This is the near half of an arm that steadies a rail trolley from the opposite rail. It plugs into the trolley by hand and comes off for transport. All distances run from its inner end, which meets a stop.

- Socket on the trolley: bore 20.3, 146 deep from the stop.
- A 6 mm quick-release pin crosses the socket at 11, in the direction of the track.
- A coupling takes the other end: bore 20.3, its mouth at 810 and its floor at 864, with an M5 cross bolt at 835, parallel to the pin.
- Worst load: 150 N along the track, acting on the arm at 1588.
- Raised rails may pass closely beneath, so nothing may hang below the arm.
- Outdoors, handled daily; 200 a year.

The weak place is the socket's mouth, 1442 mm from the load: 216 N m. The bores fix the outside at 20 mm, so only wall and material are free. A wall of 2.5 gives a section modulus of 537 mm³ and 403 MPa. With 1.5 it would be 576 MPa. Plain structural steel yields at 355, so I use 42CrMo4 tube, which has to be hardened and tempered.

The shape is a plain tube sawn to 864 mm, with two cross holes drilled in a jig. Sharp edges could cut the hands that plug it in, so before coating the ends are chamfered by 0.5, inside and out, and the holes are countersunk at 90°, to 10 across for the pin and 7 for the bolt. The round tube falls away at a hole's sides, and these sizes break the edge by 0.5 there too. A brush pulled through the bore takes off the burrs inside. At the mouth the tube is whole. The pin's hole lies 11 mm from the end, where about a thirteenth of the moment remains, so it can be generous: 7.2 for a 6 mm pin, which finds its way by hand. The bolt's hole is 5.1, close, to keep the coupling from rattling. Powder coating protects the steel outside. The bolt's hole is plugged meanwhile, as a coat of 0.08 would narrow it to 4.94, too tight for the M5 bolt. The powder doesn't reach down the tube's bore, which gets cavity wax after coating.

The part in FreeCAD (millimetres):

```python
"""Inner rod."""

import FreeCAD as App
import Part
from FreeCAD import Vector

X = Vector(1, 0, 0)
ROD_D = 20
ROD_WALL = 2.5  # 150 N along the track, at 1588 from the inner end, gives 403 MPa at the socket's mouth
SLEEVE_Y = 789
SLEEVE_BOLT = 34
SLEEVE_WALL = 10
ROD_Y = -80
LOCK_AT = 11
ROD_LOCK_HOLE = 7.2
ROD_LOCK_SINK, ROD_BOLT_SINK = 10, 7  # they break the holes' edges by 0.5 even at the sides, where the round falls away
END_CHAMFER = 0.5  # hands plug the rod in
INNER_ROD_L = SLEEVE_Y - SLEEVE_WALL / 2 - ROD_Y
ROD_BOLT, ROD_BOLT_HOLE = SLEEVE_BOLT - SLEEVE_WALL / 2, 5.1


def bore(start, way, d, depth):
    return Part.makeCylinder(d / 2, depth, start, way)


def countersink(side, z, d):
    """A cone of 90 degrees, d across where it meets the top of the rod's round."""
    return Part.makeCone(0, ROD_D, ROD_D, Vector(side * (ROD_D - d) / 2, 0, z), X * side)


def ring(d, inside, length):
    return Part.makeCylinder(d / 2, length).cut(Part.makeCylinder(inside / 2, length))


INNER_ROD_HOLES = [(LOCK_AT, ROD_LOCK_HOLE), (INNER_ROD_L - ROD_BOLT, ROD_BOLT_HOLE)]
INNER_ROD_SINKS = [(LOCK_AT, ROD_LOCK_SINK), (INNER_ROD_L - ROD_BOLT, ROD_BOLT_SINK)]

part = ring(ROD_D, ROD_D - 2 * ROD_WALL, INNER_ROD_L)
part = part.makeChamfer(END_CHAMFER, [e for e in part.Edges if isinstance(e.Curve, Part.Circle)])
for z, d in INNER_ROD_HOLES:
    part = part.cut(bore(Vector(-ROD_D, 0, z), X, d, 2 * ROD_D))
for z, d in INNER_ROD_SINKS:
    for side in (-1, 1):
        part = part.cut(countersink(side, z, d))

result = part
Part.show(result)
```
